Behind each wheel motor of an outdoor robot sit a holding brake and a shaft encoder. They need a lid against grass, dust and the hose.

Measure from the motor's flat end face, on the shaft's axis.

- Seat: steel face 160 mm across, with four M4 threads on a 150 mm circle at 45 degrees.
- Brake: 128 mm in diameter, 48.4 mm high. The encoder and the turning shaft reach 66.4 mm; above 58.4 mm only the encoder's turning hub is left, 22 mm across.
- Seal: an O-ring, 136 mm inside, 2 mm cord.
- Cable: one M12 gland, at x = 11, y = -23 mm from the axis, with a nut inside, 15 mm across flats. The gland stands 19 mm proud, and its thread reaches 6 mm in from the crown's outer face. The cable is 5 mm thick.
- The machine's mid-plane is 95 mm from the seat, and the same assembly faces this one from beyond it, with its gland 22 mm to the side of this one.
- The brake's coil gives off up to 30 W.
- 2,000 a year.

A deep round cup with a flange is natural moulding work, and 2,000 a year carries a simple two-part tool. Glass-filled nylon, PA6-GF30, stays stiff with a warm brake inside.

The height adds up from within: 66.4 mm of shaft, 1.6 mm of air and a 2.5 mm crown make 70.5 mm. With its 19 mm gland the cover stops 5.5 mm short of the mid-plane. The cable needs more: bent at a radius of 16.5 mm, it swings 13.5 mm past the mid-plane. The facing crown lies 24.5 mm past it and the facing gland is to the side, so 11 mm stays free. The side wall is also 2.5 mm and leans in by about one degree for release. That leaves about 1.1 mm of air at the brake's far edge.

The flange is 4 mm thick and fills the 160 mm seat. Its groove is 2.7 mm wide and 1.5 mm deep, so the 2 mm cord is squeezed by a quarter. The four screws stand outside the groove, so their holes need no seal. The gland's hole is in the crown, where the mould forms it in the direction of opening. Inside, nut and thread hang beside the turning hub. The hole is 25.5 mm off the axis; less 8.7 mm to the nut's corner and 11 mm of hub, 5.8 mm stays free.

The part in OpenSCAD (millimetres):

```openscad
// Brake cover.

$fn = 180;

CLEAR_4 = 4.5;  // ISO 273 clearance hole
END_R = 80;
BRAKE_D = 128;
BRAKE_COVER_L = 70.5;
COVER_FLANGE_T = 4;
COVER_PCD = 150;
COVER_SEAL_R = 69;
BRAKE_LEAD_AT = [11, -23];
eps = 0.5;

// About its seat on the end shield.
module brake_cover_body(wall) {
    r = BRAKE_D / 2 + 4.5 - wall;
    top = BRAKE_COVER_L - wall;
    fillet = 6 - wall;
    lean = atan(1.2 / (top + 1));
    centre = [r - 1.2 - fillet * tan((90 - lean) / 2), top - fillet];
    steps = 24;
    rotate_extrude()
        polygon(concat(
            [[0, -1], [r, -1]],
            [for (k = [0:steps])
                let (a = lean + (90 - lean) * k / steps)
                centre + fillet * [cos(a), sin(a)]],
            [[0, top]]
        ));
}

difference() {
    union() {
        intersection() {
            brake_cover_body(0);
            cylinder(h = 80, r = END_R);
        }
        cylinder(h = COVER_FLANGE_T, r1 = END_R, r2 = END_R - 0.1);
    }

    brake_cover_body(2.5);

    // groove for a 2 mm O-ring
    rotate_extrude()
        translate([COVER_SEAL_R - 1.35, -1])
            square([2.7, 2.5]);

    for (k = [0:3])
        rotate([0, 0, 45 + 90 * k])
            translate([COVER_PCD / 2, 0, -eps])
                cylinder(h = COVER_FLANGE_T + 2 * eps, d = CLEAR_4);

    translate([BRAKE_LEAD_AT[0], BRAKE_LEAD_AT[1], BRAKE_COVER_L - 3 - eps])
        cylinder(h = 3 + 2 * eps, d = 12.3);
}
```
